Two push buttons on a survey drone, one in its roof and one in its payload's cover, need a seal that lets a finger press them from outside. The same part must serve both; we need 10,000 a year.

Datum: the inside face of the wall, on the button's axis, outward positive. The roof is 1.8 mm thick with a 6.2 mm hole. The payload's cover is 1.5 mm thick there, and its hole widens from 6.5 to 6.7 mm. In both, the button's plunger is 3.5 mm across and its tip stands at +1.8 mm. The wall round the hole is flat on the inside for at least 6 mm from the axis.

Expect rain, sun and frost. The seal must not hold the button down.

A finger has to move the plunger through the seal, so the part is a soft cap with a flange, compression moulded in EPDM, which stands weather.

The flange is 10.2 mm across and 1 mm thick. It lies against the inside of the wall, where it is bonded, so the seal doesn't depend on how tightly the cap fills either hole. The cap is 6.2 mm across at its foot and narrows slightly, which suits the roof's hole and passes the wider one.

The pressing face is 0.7 mm thick. Its inside lies at +2.1 mm, 0.3 mm above the plunger's tip: the heights of switch, board seat and wall can add up to about 0.3 mm, and a face that lay just on the tip would press one that stands so much too high all the time, and might hold it down. The lost travel is 0.3 mm, and 0.6 mm at worst, which a finger can still take up as the cap stands at least 1 mm proud. The outside stands 1 mm proud of the roof and 1.3 mm proud of the cover, so a finger finds it. The hollow is at least 4 mm across and clears the 3.5 mm plunger. The outer edge is rounded by 0.5 mm.

CAD program (build123d, mm):

```python
"""Button boot. Seals a button's hole; z = 0 lies on the inside of the wall."""

from math import radians, sin, tan
from build123d import *

WALL = 1.8
BEACON_D = 6
TIP_PLAY = 0.3  # between the face and the plunger's tip, which stands at WALL


def outline(points, plane=Plane.XY, inset=0):
    """A sketch through corners (u, v) or (u, v, radius), set in by inset."""
    flat = [Vector(p[0], p[1]) for p in points]
    sense = sum(a.cross(b).Z for a, b in zip(flat, flat[1:] + flat[:1]))
    corners = []
    for k, here in enumerate(flat):
        back, on = (flat[k - 1] - here).normalized(), (flat[(k + 1) % len(flat)] - here).normalized()
        half, middle = radians(back.get_angle(on)) / 2, (back + on).normalized()
        convex = 1 if on.cross(back).Z * sense > 0 else -1
        tip = here + middle * (convex * inset / sin(half))
        if len(points[k]) > 2 and points[k][2]:
            r = max(points[k][2] - convex * inset, 0.3)
            corners.append([tip + back * (r / tan(half)), tip + middle * (r / sin(half) - r), tip + on * (r / tan(half))])
        else:
            corners.append([tip])
    edges = []
    for corner, following in zip(corners, corners[1:] + corners[:1]):
        if len(corner) > 1:
            edges.append(Edge.make_three_point_arc(*corner))
        edges.append(Edge.make_line(corner[-1], following[0]))
    return Face(Wire(edges)).moved(plane.location)


r = BEACON_D / 2 + 0.1
with BuildPart() as part:
    revolve(outline([(r - 1, -1), (r + 2, -1), (r + 2, 0), (r, 0), (r - 0.1, WALL + 1, 0.5), (0, WALL + 1), (0, WALL + TIP_PLAY), (r - 1.1, WALL + TIP_PLAY)], Plane.XZ), Axis.Z)

result = part.part
```
